The front of a robot hand's wrist shows an open bearing ring. This piece closes it and carries the owner's red. Sizes are in mm from the ring's axis and its front face.
- The ring's face is flat from radius 23 to 31; inside that it is open. Two pockets in the flat reach out to radius 28.2 and should be covered.
- At the top the ring has a notch 21 wide and 4 deep, starting 26.5 above the axis.
- Two M3 threads lie on the vertical centre line: 30.5 above the axis, in the notch's floor, and 27 below it, in the face. Both take M3 x 12 socket screws and should get about 8 of thread.
- It must sit upright and not turn.
- Room: radius 36, 15 in front of the face. Below, it ends 30 under the axis, at the flat top of the drive box, which reaches 8 in front of the face.
- Knocks only, no working load.
- 100 a year.

Nothing loads this cap, so cost and looks decide. Sintered PA12 needs no tool and takes a red dye right through its surface, so scratches show less than in paint.

It is a disc of 59.4 mm, 13 mm high, resting on the ring's flat. Its edge clears the top of the box by 0.3 mm. Behind a 2 mm front it is hollow over 44 mm, which saves powder and mass. A tab of 20.4 mm drops 4 mm into the notch with 0.3 mm at each side, and that keeps the badge upright.

Both screws are the same length, so their seats differ. The upper head sits level with the ring's face and clamps the 4 mm tab; the lower one sits 4 mm higher. Each then has 8 mm in the thread. The heads lie sunk in recesses that break through the rim.

The model, in OpenSCAD:

```openscad
// Badge.

$fn = 96;

BADGE_R = 30;
BADGE_T = 13;
BADGE_SCREWS = [30.5, -27];
NOTCH_W = 21;
NOTCH_Z = 26.5;
NOTCH_DEEP = 4;

eps = 0.01;
rim_r = BADGE_R - 0.3;
rim_round = 0.8;

module pad(w, h, r) {
    offset(r = r) square([w - 2 * r, h - 2 * r], center = true);
}

module shell() {
    rotate_extrude($fn = 192)
        polygon(concat(
            [[0, BADGE_T - 2], [22, BADGE_T - 2], [22, 0], [rim_r, 0]],
            [for (a = [0 : 5 : 90])
                [rim_r - rim_round + rim_round * cos(a),
                 BADGE_T - rim_round + rim_round * sin(a)]],
            [[0, BADGE_T]]
        ));
}

module screw_hole(seat) {
    translate([0, 0, -6]) cylinder(d = 3.4, h = BADGE_T + 6 + eps);
    // A flat of the counterbore faces the edge of the tab
    translate([0, 0, seat])
        rotate([0, 0, 180 / $fn])
            cylinder(d = 6.6, h = BADGE_T - seat + eps);
}

difference() {
    union() {
        shell();
        translate([0, NOTCH_Z + 3.8, -NOTCH_DEEP])
            linear_extrude(NOTCH_DEEP + 1)
                pad(NOTCH_W - 0.6, 7, 3.3);
        translate([0, BADGE_SCREWS[0], 0]) cylinder(d = 9, h = 3);
    }
    translate([0, BADGE_SCREWS[0], 0]) screw_hole(0);
    translate([0, BADGE_SCREWS[1], 0]) screw_hole(NOTCH_DEEP);
}
```
